Design a 15 L pesticide tank for a drone; 800 a year. Datum: the aircraft's centre at ground level, y to the rear, z up.

- It rests on eight pads, 20 x 23 mm, tops at z = 286.5, centred at (±127, ±143) and (±150, ±120).
- Four foam pads press on its top from the hub's underside at z = 499. They are 10 mm thick and work at 6 mm.
- Upright legs, 20 mm across, stand at (±150, ±143) and should keep it in place. Above z = 473 they are in sockets 25 mm across, each with an M4 cross bolt at z = 484, from its head at (±161, ±131) to its end at (±135, ±160).
- Below the pads it stays within x = ±138, y = ±130 and above z = 230.
- Bought weld-in necks: the outlet, spigot 53.6 mm, faces down at y = -86; the filler, spigot 95.6 mm, faces up at y = 315, clear of the hub. Both are at x = 0.
- Straps at x = ±76 run up its back, 18 mm wide.
- It must drain fully. A hard climb makes the liquid weigh 330 N.

A hollow body with a sump and a long spout, at 800 a year, suits rotational moulding: the mould is simple and needs no core. I use high-density polyethylene, which resists pesticides, with an even 2 mm wall.

The body is 320 x 304 mm and runs from z = 286.5 to 493, which squeezes the foam to 6 mm. Its corners are notched for the legs. The ends bulge between them with a few millimetres of play, so the legs locate the tank. The notches clear the sockets by 2.5 mm, and the bulges' upper corners are rounded off, to x = ±122 at the height of the bolts, which clears their ends.

The floor falls by 46.5 mm into a sump that tapers from 250 mm to a 76 mm flat. It drains all but a film on the level ledges over the pads and on the flat round the outlet. At the back, a spout 126 mm wide passes between the straps and rises to the filler at z = 464. Filled with 15 L, the level stays 45 mm below that.

The openings, 96 and 54 mm across, are cut after moulding, and the necks are welded in.

The model, in CadQuery:

```python
"""Tank."""

import math
from functools import cache
import cadquery as cq

DECK_Z = 550
RAIL_Z = 272
CORNER_H = 23
CORNER_W = 23
TANK_W, TANK_L, TANK_TOP, TANK_WALL = 320, 304, 493, 2
TANK_PAD = (20, CORNER_W, 3)
TANK_BOTTOM = RAIL_Z + CORNER_H / 2 + TANK_PAD[2]
TANK_TOP_R, TANK_BOTTOM_R, TANK_NOTCH, TANK_NOTCH_R, TANK_EDGE_R, TANK_ROOT_R = 20, 10, (137, 128), 10, 6, 3
TANK_ARCH_R, TANK_ARCH_Z = 50, 448  # the rounded upper corners of its two ends
SUMP_Y = -86
SUMP_Z = 240
SUMP_TOP = 250
SUMP_FOOT = 76
SUMP_MOUTH = 50
FILLER_Y, FILLER_Z, SPOUT_W, SPOUT_CHIN, SPOUT_ROOT = 315, 464, 126, 420, 300
FILLER_MOUTH = 92
NECK_SPIGOT = 2


def outline(points, plane, inset=0):
    profile = cq.Workplane(plane).polyline(points).close()
    return profile.offset2D(-inset, "intersection") if inset else profile


def middle(edge):
    return cq.Vertex.makeVertex(*edge.positionAt(0.5).toTuple())


def new_edges(combined, *parts):
    """The edges of a combined body that none of its parts had."""
    old = cq.Compound.makeCompound([e for part in parts for e in part.edges().vals()])
    return combined.edges().filter(lambda e: old.distance(middle(e)) > 0.01)


def tank_profile(width, inset):
    return (
        cq.Sketch()
        .push([(0, (TANK_TOP + TANK_BOTTOM) / 2)])
        .rect(width - 2 * inset, TANK_TOP - TANK_BOTTOM - 2 * inset)
        .reset()
        .vertices(">Y")
        .fillet(TANK_TOP_R - inset)
        .reset()
        .vertices("<Y")
        .fillet(TANK_BOTTOM_R - inset)
        .reset()
    )


def tank_notches(inset):
    """The room for the four legs, which leaves an arched bulge on each end."""
    side, start = TANK_NOTCH[0] - inset, TANK_NOTCH[1] - inset
    r = TANK_ARCH_R - inset
    return (
        cq.Workplane("XZ")
        .workplane(offset=start)
        .moveTo(side, 0)
        .lineTo(TANK_W, 0)
        .lineTo(TANK_W, DECK_Z)
        .lineTo(-TANK_W, DECK_Z)
        .lineTo(-TANK_W, 0)
        .lineTo(-side, 0)
        .lineTo(-side, TANK_ARCH_Z)
        .tangentArcPoint((r - side, TANK_ARCH_Z + r), relative=False)
        .lineTo(side - r, TANK_ARCH_Z + r)
        .tangentArcPoint((side, TANK_ARCH_Z), relative=False)
        .close()
        .extrude(TANK_L / 2)
        .edges(cq.selectors.BoxSelector((-side - 1, -start - 1, 1), (side + 1, -start + 1, DECK_Z - 1)))
        .fillet(TANK_NOTCH_R + inset)
        .mirror("XZ", union=True)
    )


@cache
def tank_form(inset):
    """The tank as one solid, so far inside its outer faces. It bulges between the legs, which keep it in place."""
    notches = tank_notches(inset)
    box = (
        cq.Workplane("XZ")
        .placeSketch(tank_profile(TANK_W, inset))
        .extrude(TANK_L, both=True)
        .intersect(cq.Workplane("YZ").placeSketch(tank_profile(TANK_L, inset)).extrude(TANK_W, both=True))
        .cut(notches)
    )
    box = (
        new_edges(box, notches)
        .filter(lambda e: notches.val().distance(middle(e)) < 0.01)
        .fillet(TANK_EDGE_R - inset)
    )

    rise = TANK_BOTTOM - SUMP_Z
    top, foot = SUMP_TOP / 2, SUMP_FOOT / 2
    front = [
        (-foot, SUMP_Z),
        (foot, SUMP_Z),
        (foot + (top - foot) * 1.3, SUMP_Z + rise * 1.3),
        (-foot - (top - foot) * 1.3, SUMP_Z + rise * 1.3),
    ]
    flank = [
        (SUMP_Y - foot, SUMP_Z),
        (SUMP_Y + foot, SUMP_Z),
        (top + (top - SUMP_Y - foot) * 0.3, SUMP_Z + rise * 1.3),
        (-top, SUMP_Z + rise * 1.3),
    ]
    sump = (
        outline(front, "XZ", inset)
        .extrude(TANK_L, both=True)
        .intersect(outline(flank, "YZ", inset).extrude(TANK_W, both=True))
        .edges()
        .filter(lambda e: e.Center().z < TANK_BOTTOM)
        .fillet(TANK_EDGE_R - inset)
        .intersect(cq.Workplane("XY").box(SUMP_TOP + 12, SUMP_TOP + 6, DECK_Z, centered=(True, True, False)))
    )

    root, half = TANK_L / 2 - 10, SPOUT_W / 2
    slope = (SPOUT_CHIN - SPOUT_ROOT) / (FILLER_Y + half - TANK_L / 2)
    lift = inset * math.hypot(1, slope)
    below = [
        (0, 0),
        (2 * FILLER_Y, 0),
        *[(y, SPOUT_ROOT + slope * (y - TANK_L / 2) + lift) for y in (2 * FILLER_Y, 0)],
    ]
    spout = (
        cq.Workplane("XY")
        .moveTo(-half + inset, root + inset)
        .lineTo(half - inset, root + inset)
        .lineTo(half - inset, FILLER_Y)
        .threePointArc((0, FILLER_Y + half - inset), (-half + inset, FILLER_Y))
        .close()
        .extrude(FILLER_Z - inset)
        .cut(outline(below, "YZ").extrude(SPOUT_W, both=True))
        .edges("not |Z")
        .filter(lambda e: e.Center().y > root + 10)
        .fillet(TANK_EDGE_R + 2 - inset)
    )

    form = box.union(sump).union(spout)
    return new_edges(form, box, sump, spout).fillet(TANK_ROOT_R + inset)


filler_bore = (
    cq.Workplane("XY", origin=(0, FILLER_Y, FILLER_Z))
    .circle(FILLER_MOUTH / 2 + NECK_SPIGOT)
    .extrude(-2 * TANK_WALL)
)
sump_bore = (
    cq.Workplane("XY", origin=(0, SUMP_Y, SUMP_Z))
    .circle(SUMP_MOUTH / 2 + NECK_SPIGOT)
    .extrude(2 * TANK_WALL)
)
tank = tank_form(0).cut(tank_form(TANK_WALL)).cut(filler_bore).cut(sump_bore)

result = tank
```
